A coolant outlet that turns a hose through a right angle beside a throttle housing. Distances start at the mouth of its seat.

- Seat: 7.94 mm hole, 10.5 mm deep, in aluminium
- Hose: 8 mm inside, 14 mm outside, leaving square to the seat's axis
- A mounting bolt's axis passes 7.5 mm out from the mouth; a 14 mm socket must reach it past the hose
- Room: 30 mm outward, and 50 mm along the hose from the seat's axis
- 2 bar, up to 120 °C, at least 5 mm clear all the way
- Salt spray
- Yearly number: 200,000

The socket decides how far out the hose must run: 7.5 mm to the bolt, 7 mm for the socket and 7 mm for the hose make 21.5 mm. I set the hose leg's axis at 22 mm, so with 10 mm in the seat the first leg is 32 mm to the corner.

Drawn S235 tube, 8 x 0.8 mm, bends well and leaves 6.4 mm clear. The bend's radius is 12 mm on the centreline, one and a half diameters. That keeps 10 mm straight outside the seat and 29 mm straight for the hose, whose leg ends 41 mm from the seat's axis.

The hose's bead is 9 mm across and begins 1.5 mm from the end. A roll inside the tube raises it after bending and plating, so it is hollow and doesn't narrow the way. The plain end presses in with 0.06 mm of interference and sealant.

The model, in OpenSCAD:

```openscad
/* Elbow pipe. The origin is the middle of its pressed-in end, 10 mm inside the seat's mouth; the first leg runs toward -X, the hose's leg toward -Y. */

$fn = 96;

PIPE_D = 8;
PIPE_WALL = 0.8;
PIPE_BEAD_D = 9;
PIPE_BEAD_AT = 1.5;
PIPE_BEAD_L = 3.5;
ELBOW_RUN = 32;
ELBOW_RISE = 41;
ELBOW_R = 12;

eps = 0.01;

// The bulge that holds an 8 mm hose, on a face of radius r, below a pipe's end at z = 0.
module bead(r) {
    top = -PIPE_BEAD_AT;
    low = -PIPE_BEAD_AT - PIPE_BEAD_L;
    foot = r - PIPE_WALL / 2;
    bulge = (PIPE_BEAD_D - PIPE_D) / 2;
    arc_r = (pow(PIPE_BEAD_L / 2, 2) + pow(bulge, 2)) / (2 * bulge);
    half_angle = asin(PIPE_BEAD_L / 2 / arc_r);
    steps = 24;

    rotate_extrude()
        polygon(concat(
            [[foot, low]],
            [[r, low]],
            [for (i = [1 : steps - 1])
                let (a = half_angle * (2 * i / steps - 1))
                [r + bulge - arc_r + arc_r * cos(a), (top + low) / 2 + arc_r * sin(a)]],
            [[r, top]],
            [[foot, top]]
        ));
}

// A solid rod along the elbow's path, longer by extra at both ends.
module elbow_rod(d, rise, extra = 0) {
    translate([-ELBOW_RUN + ELBOW_R - eps, 0, 0])
        rotate([0, 90, 0])
            cylinder(d = d, h = ELBOW_RUN - ELBOW_R + eps + extra);

    translate([-ELBOW_RUN + ELBOW_R, -ELBOW_R, 0])
        rotate([0, 0, 90])
            rotate_extrude(angle = 90)
                translate([ELBOW_R, 0])
                    circle(d = d);

    translate([-ELBOW_RUN, -rise - extra, 0])
        rotate([-90, 0, 0])
            cylinder(d = d, h = rise - ELBOW_R + eps + extra);
}

// Moves a body from z = 0 to the elbow's lower end, with its +z facing out of the pipe.
module at_end() {
    translate([-ELBOW_RUN, -ELBOW_RISE, 0])
        rotate([90, 0, 0])
            children();
}

difference() {
    union() {
        elbow_rod(PIPE_D, ELBOW_RISE);
        at_end() bead(PIPE_D / 2);
    }
    elbow_rod(PIPE_D - 2 * PIPE_WALL, ELBOW_RISE, eps);
    at_end() bead(PIPE_D / 2 - PIPE_WALL);
}
```
